A breaker's main shaft is bright hexagon bar, 24 mm across flats, and rocks through about 34° at each operation. It needs round running surfaces for its bearings.

- Bearings: drawn-cup needle type without an inner ring, for a 35 mm shaft, 20 mm wide; four per breaker
- Load: about 3 kN each as the breaker closes, an estimate
- Levers or tubular spacers, 34 mm outside and 28 mm inside, butt against both ends. Nuts on the shaft clamp the whole row.
- Beside the outer bearings lies a shim of 0.5 to 2.5 mm, which takes up the welded frame's error. The needles must stay on the running surface throughout.
- It has to slide onto the shaft during assembly.
- Life: 10,000 operations
- Quantity: 4,000 a year

Needles without an inner ring run straight on this part, so it needs a hard, ground surface. Hardening the long hexagon shaft instead would risk bending it. A short sleeve keeps the shaft soft and as drawn.

The journal is turned from 16MnCr5, broached, case-hardened and ground to 35 mm. The case carries the needles, while the core stays tough round the hexagon.

The hexagon is 24.05 mm across flats, so it slides over the bar. Its six corners are opened out with a 1 mm radius, since sharp corners invite cracks in the quench. At those corners 3.5 mm of wall remains.

A length of 26 mm gives the 20 mm bearing 6 mm to spare for the shim and the frame's error. The flat ends pass the nuts' clamping force along the row.

The model, in build123d:

```python
"""Main journal."""

from math import cos, radians, sin
from build123d import *

CUT = Mode.SUBTRACT
ORIGIN = Vector(0, 0)


def polar(r, angle, centre=ORIGIN):
    return centre + Vector(r * cos(radians(angle)), r * sin(radians(angle)))


MAIN_AF = 24
RUN = 0.05
JOURNAL_L = 26
BROACHED_R = 1


def shape(*corners):
    """A closed outline through corners (x, y) or (x, y, radius)."""
    points = [tuple(c)[:2] for c in corners]
    area = sum(a[0] * b[1] - b[0] * a[1] for a, b in zip(points, points[1:] + points[:1]))
    with BuildSketch(mode=Mode.PRIVATE) as outline:
        Polygon(*(points if area > 0 else points[::-1]), align=None)
        for x, y, radius in [c for c in map(tuple, corners) if len(c) == 3 and c[2]]:
            fillet(outline.vertices().sort_by_distance((x, y, 0))[0], radius)
    return outline.sketch


def lathe(*corners, mode=Mode.ADD):
    """Revolves the half section (r, z) about z."""
    revolve(Plane.XZ * shape(*corners), Axis.Z, mode=mode)


def stepped(*steps, start=0, bore=0, edge=0.3, lead_in=0):
    """Turns steps of (diameter, length) up z, with a chamfer at both ends, and one of lead_in at both mouths of the bore."""
    corners, z = [], start
    for d, length in steps:
        corners += [(d / 2, z), (d / 2, z + length)]
        z += length
    first, last, r = corners[0][0], corners[-1][0], bore / 2
    inside = [(r + lead_in, z), (r, z - lead_in), (r, start + lead_in), (r + lead_in, start)] if lead_in else [(r, z), (r, start)]
    lathe((first - edge, start), (first, start + edge), *corners[1:-1], (last, z - edge), (last - edge, z), *inside)


def holes(d, *places):
    """Round holes in the sketch at hand."""
    with Locations(*places):
        Circle(d / 2, mode=CUT)


def hex_hole(flats, angle=0, relief=0):
    """relief: the radius that rounds out its corners in a piece that is quenched."""
    hexagon = RegularPolygon((flats + RUN) / 2, 6, major_radius=False, rotation=angle, mode=CUT)
    if relief:
        holes(2 * relief, *[polar(hexagon.radius - 0.9 * relief, angle + 60 * k) for k in range(6)])


d = 35
flats = MAIN_AF
length = JOURNAL_L

with BuildPart() as ring:
    stepped((d, length), edge=0.6)
    with BuildSketch():
        Circle(d)
        hex_hole(flats, relief=BROACHED_R)
    extrude(amount=length, mode=Mode.INTERSECT)

result = ring.part
```
